On top of the robot's bridge beam a cable chain rolls to and fro, and it needs a level path. Datum: middle of the beam, x to the left, w forward from the beam's rear edge.

The beam's top is flat from w 0 to 81. It ends at x 290, and a cable port's rubber rim stands at x −68.5. The chain is 34 mm wide, centred on w 23, and lies down between x 30 and 265. Its end bracket and cable clamp are screwed through your part into M4 threads at x 6 and −22, w 17 and 29. Two more M4 threads are at x 247 and 272, w 57.

From x 253 to the beam's end there is an opening, w 9 to 53, through which the beam's bolts are tightened. Cover it, but let a dealer open it again. The chain and its leads weigh under 1 kg. 300 a year.

One flat plate does both jobs. It runs from x −34, beyond the cable clamp, to x 289.4, which is 0.6 mm short of the beam's end. Across the beam it spans w 3 to 65 and so closes the bolt opening. At the end of its stroke the chain reaches 12 mm over that opening, and still lies on metal.

The load is tiny and the beam backs nearly all of the plate. 1.5 mm aluminium sheet is enough, laser-cut with 3 mm corners and no bends.

All six holes are 4.5 mm clearance. Four share the chain's own screws. The other two lie at w 57, where their heads stay 13 mm clear of the chain's edge. Six screws out, and the beam's bolts on this side can be reached.

CAD program (CadQuery, mm):

```python
"""Chain tray. The chain lies on it over the whole stroke; it also closes the bolt ways on the left.
x is the brief's x and z its w; -Y is up, and the underside lies on the beam at y 0."""

import cadquery as cq


def grid(us, vs):
    return [(u, v) for u in us for v in vs]


def pair(half, middle=0):
    return (middle - half, middle + half)


CLEAR = {3: 3.4, 4: 4.5, 5: 5.5, 6: 6.6, 8: 9, 12: 13}
GAP = 0.6  # beside a cut or bent edge
SHEET = 1.5
BASE_Z = 62
COLUMN_Y = 110
COLUMN_W = 105
COLUMN_H = 422
PROFILE_HALF = 59
X_ORIGIN = (0, COLUMN_Y + COLUMN_W, BASE_Z + COLUMN_H + PROFILE_HALF)
BEAM_HALF = 290
BEAM_TOP = X_ORIGIN[2] + PROFILE_HALF
ACCESS_H, ACCESS_SCREWS = (3, 65), grid((247, 272), [57])
CHAIN_FOOT, CHAIN_SCREWS, CLAMP_SCREWS = 10.1, grid([24], pair(6)), grid([52], pair(6))
CHAIN_AT = (-30, 192, BEAM_TOP + SHEET + CHAIN_FOOT)

CHAIN_TAPS = [(-CHAIN_AT[0] - x, X_ORIGIN[1] - CHAIN_AT[1] - y) for x, y in CHAIN_SCREWS + CLAMP_SCREWS]
length = (-34, BEAM_HALF - GAP)
holes = ACCESS_SCREWS + CHAIN_TAPS

tray = (
    cq.Workplane("XZ")
    .center(sum(length) / 2, sum(ACCESS_H) / 2)
    .rect(length[1] - length[0], ACCESS_H[1] - ACCESS_H[0])
    .extrude(SHEET)
    .edges("|Y")
    .fillet(3)
)
drills = cq.Workplane("XZ").pushPoints(holes).circle(CLEAR[4] / 2).extrude(SHEET)

result = tray.cut(drills)
```
